- Socket for an M8 eye bolt (DIN 580, thread 13 mm long) in the roof of an outdoor air conditioner.
- It sits in a 14.2 mm hole through two sheets: the roof, 1.2 mm, and a steel channel, 2 mm, directly below.
- Datum: the roof's top face. Nothing may stand above it, since the eye bolt's collar seats there and the unit must pass a tight door cutout.
- Load: 600 N upward. Either socket may have to hold the whole unit, which then hangs askew.
- Rain stands on the roof and must not get through to the electronics below, even with the socket left open.
- The thread must still take a bolt after years outdoors.
- 4,000 a year, two per unit.

Paint doesn't reach into a thread, so the material itself has to resist rain: stainless steel 304, turned, drilled and tapped from bar.

A 14 mm spigot fills the hole through both sheets and ends flush with the roof. Below them the body steps out to 18 mm. The shoulder pulls up against the channel, so the load doesn't rest on a weld alone. It presses with 600 / 96 = 6 MPa.

The thread is 14 mm deep, 1 mm more than the eye bolt needs, so the bolt's collar seats before its end runs out of thread. In the bolt's core a straight pull makes 600 / 33 = 18 MPa. Hung by one socket, which sits 235 mm beside the unit's middle and about 580 mm above it, the unit tilts by some 22°. The side pull, 600 x sin 22° = 225 N, acts in the eye, 28 mm above the roof, and prises the bolt over its collar's edge, 10 mm from its axis. That adds 225 x 28 / 10 = 630 N: 1230 / 33 = 37 MPa in the core and 1230 / 96 = 13 MPa under the shoulder, still little for steel.

The hole is blind. The tapping drill goes 16.5 mm deep in a boss 24 mm long, and about 6 mm of solid steel stays under its point. Water in the socket can't get any further. Round the spigot a gap of 0.1 mm is left in the roof's hole. A weld all round, in the groove that the 0.5 mm chamfer makes, shuts it against rain and is ground flush with the roof.

After welding the boss is powder coated with the case, its thread masked.

CAD program (CadQuery, mm):

```python
"""Lifting boss. Its mouth, on z = 0, is flush with the roof's top face, and z runs down into the unit; the hole is blind, so that no rain gets in."""

from math import radians, tan
import cadquery as cq

SHEET = 1.2  # the roof's thickness
TAP_RUNOUT = 2.5
LIFT_T = 2
BOSS_D, BOSS_SPIGOT, BOSS_H, BOSS_CHAMFER = 18, 14, 24, 0.5
EYE_THREAD = 8
EYE_CORE = 6.8
EYE_DEPTH = 14


def turned(*outline):
    """A round piece about z, from the (radius, z) corners of its section."""
    return cq.Workplane("XZ").polyline(outline).close().revolve(360, (0, 0, 0), (0, 1, 0))


def drilled(d, depth, point):
    """What a drill takes out, going up z from the face at z = 0."""
    return turned((0, 0), (d / 2, 0), (d / 2, depth), (0, depth + d / 2 / tan(radians(point / 2))))


neck, r = SHEET + LIFT_T, BOSS_SPIGOT / 2
result = (
    turned((0, 0), (r - BOSS_CHAMFER, 0), (r, BOSS_CHAMFER), (r, neck), (BOSS_D / 2, neck), (BOSS_D / 2, BOSS_H), (0, BOSS_H))
    .cut(drilled(EYE_CORE, EYE_DEPTH + TAP_RUNOUT, 140))
    .cut(cq.Workplane("XY").circle(EYE_THREAD / 2).extrude(EYE_DEPTH))
)
```
